- An inverter of up to 50 kg has one of these under each side. People lift by it, and it guards the sockets on the underside when the unit is put down.
- Positions: x from the unit's rear face, y from its middle, z from its underside.
- M6 threads in the underside at x 24.5, 64.5, 124.5 and 164.5, y ±262. The underside is flat out to y ±280.
- Sockets and a terminal cover take up the underside as far out as y ±248, and reach down to z −88.
- Room below: 96 mm. The unit may stand 640 mm high, and reaches 544 mm up from its underside.
- Load: if the unit is lifted by its feet alone, 50 × 9.81 / 2 = 245 N on each. Hands may be gloved.
- Outdoors, wet, hosed.
- 8,000 a year, two per unit; one shape should serve both sides.

The foot is first a handle. A slot of 105×23 mm takes four fingers. The web stands at y 279, almost at the edge of the flat underside, which leaves 28 mm behind it before the terminal cover.

The web reaches 96 mm down, 8 mm below the lowest part, so nothing else touches the ground. It stands on two legs, each 39 mm wide, with an arch between them.

One fold makes the flange for the four screws. Lifting pushes it up against the unit: 245 N × 5.5 mm / 265 mm³ = 5 MPa in the flange. Strength therefore doesn't set the gauge. I take 3 mm because fingers bear on the sheet's edge, and tumble the part to round it.

The hole pattern is symmetrical about the foot's middle, so the same piece, turned round, fits the other side. That makes 8,000 a year from one blanking die. Coated 5052-H32 folds well and stands the weather.

The model, in build123d:

```python
"""Foot. The web's outer face lies on y = 0 and the flange points to +y.

x runs from the foot's middle, which is 94.5 from the unit's rear face, and z from the ground: the unit's underside is at z = 96.
"""

from build123d import *

PLATE = 3
PLATE_BEND = 4  # inside radius
CLEAR = {3: 3.4, 4: 4.5, 5: 5.5, 6: 6.6, 8: 8.4}  # clearance holes by thread
BOX_LOW = 96
FOOT_X, FOOT_L, FOOT_LEG, FOOT_ARCH, FOOT_R = 94.5, 186, 39, 25, 9
FOOT_SLOT, FOOT_SLOT_Z, FOOT_SHOULDER = (105, 23), 57.5, 4.5
FOOT_Y, FOOT_FLANGE = 279, 29
FOOT_SCREW_Y, FOOT_SCREW_XS = 262, [FOOT_X + x for x in (-70, -30, 30, 70)]  # the unit's M6 threads, from its middle and its rear face


def bent(path, t, r):
    """The section of sheet t thick, bent to the inside radius r along the middle line path."""
    with BuildLine() as line:
        FilletPolyline(*path, radius=r + t / 2)
    skin = line.wire().offset_2d(t / 2, side=Side.LEFT, closed=False)
    other = line.wire().offset_2d(t / 2, side=Side.RIGHT, closed=False)
    ends = [Edge.make_line(p, min((other @ 0, other @ 1), key=lambda q: (q - p).length)) for p in (skin @ 0, skin @ 1)]
    section = Face(Wire([*skin.edges(), *other.edges(), *ends]))
    return section if section.normal_at().Z > 0 else -section


top, half, arch = BOX_LOW - PLATE - PLATE_BEND, FOOT_L / 2, FOOT_L / 2 - FOOT_LEG
with BuildPart() as foot:
    with BuildSketch(Plane.XZ) as web:
        Polygon((-half, top), (-half, 0), (-arch, 0), (-arch, FOOT_ARCH), (arch, FOOT_ARCH), (arch, 0), (half, 0), (half, top), align=None)
        fillet(web.vertices().filter_by_position(Axis.Y, 0, FOOT_ARCH), FOOT_R)
        fillet(web.vertices().group_by(Axis.Y)[-1], PLATE)
        with Locations((0, FOOT_SLOT_Z)):
            SlotOverall(*FOOT_SLOT, mode=Mode.SUBTRACT)
    extrude(amount=-PLATE)
    with BuildSketch(Plane.YZ):
        add(bent([(PLATE / 2, top - 1), (PLATE / 2, BOX_LOW - PLATE / 2), (FOOT_FLANGE, BOX_LOW - PLATE / 2)], PLATE, PLATE_BEND))
    extrude(amount=half - FOOT_SHOULDER, both=True)
    with Locations(*[(x - FOOT_X, FOOT_Y - FOOT_SCREW_Y, BOX_LOW) for x in FOOT_SCREW_XS]):
        Hole(CLEAR[6] / 2, PLATE)

result = foot.part
```
